- Sets the preload of the two ball bearings on which a robot's wrist bends.
- One bearing carrier is screwed hard to the forearm. The opposite one touches its bearing first, while its flange still stands off. This part fills that gap.
- The gap is measured on each robot: 0.1 to 0.8 mm, usually about 0.6. The fill must be 0.03 to 0.05 mm thinner than the gap.
- Flange: 79 mm across, round a 66 mm spigot, in an 80 mm recess.
- Eight M3 screws on a 73 mm circle, the first at 22.5°.
- Two M3 jacking screws on the same circle, at 90° and 270°, push on the forearm to free the flange.
- 1,000 fitted a year, each picked from a set.

The fill has to hit a window of 0.02 mm, so its thickness must come from the stock and not from machining. Rolled shim stock is even in thickness, and each ring is measured for the set. Type 301 stainless is hard enough not to creep under the screws and does not rust.

One laser path cuts every thickness of the set; a punch would need its clearance changed for each.

The ring is 79 mm outside, like the flange, and 66.6 mm inside, 0.3 mm clear of the spigot all round. It thus supports the flange over its full width, and the screws cannot tilt it.

It has ten holes of 3.4 mm: eight for the screws and two where the jacking screws pass through to the forearm. Without those two, the jacking screws would dent the shim. Burrs would spoil the thickness, so each ring is deburred after cutting.

CAD program (CadQuery, mm):

```python
"""Cheek shim."""

import math
import cadquery as cq


def ring(circle, count, start=0, at=(0, 0)):
    turns = [math.radians(start + 360 * k / count) for k in range(count)]
    return [(at[0] + circle / 2 * math.cos(t), at[1] + circle / 2 * math.sin(t)) for t in turns]


CLEAR = {3: 3.4, 4: 4.5, 5: 5.5, 6: 6.6, 8: 9, 10: 11}
CHEEK_BORE, CHEEK_RIM, CHEEK_SCREWS = 66, 79, ring(73, 8, 22.5)
CHEEK_SHIM = 0.6
CHEEK_CUTS = CHEEK_SCREWS + ring(73, 2, 90)  # screws, jacking holes

shim = (
    cq.Workplane("XY")
    .circle(CHEEK_RIM / 2)
    .circle(CHEEK_BORE / 2 + 0.3)
    .pushPoints(CHEEK_CUTS)
    .circle(CLEAR[3] / 2)
    .extrude(CHEEK_SHIM)
)

result = shim
```
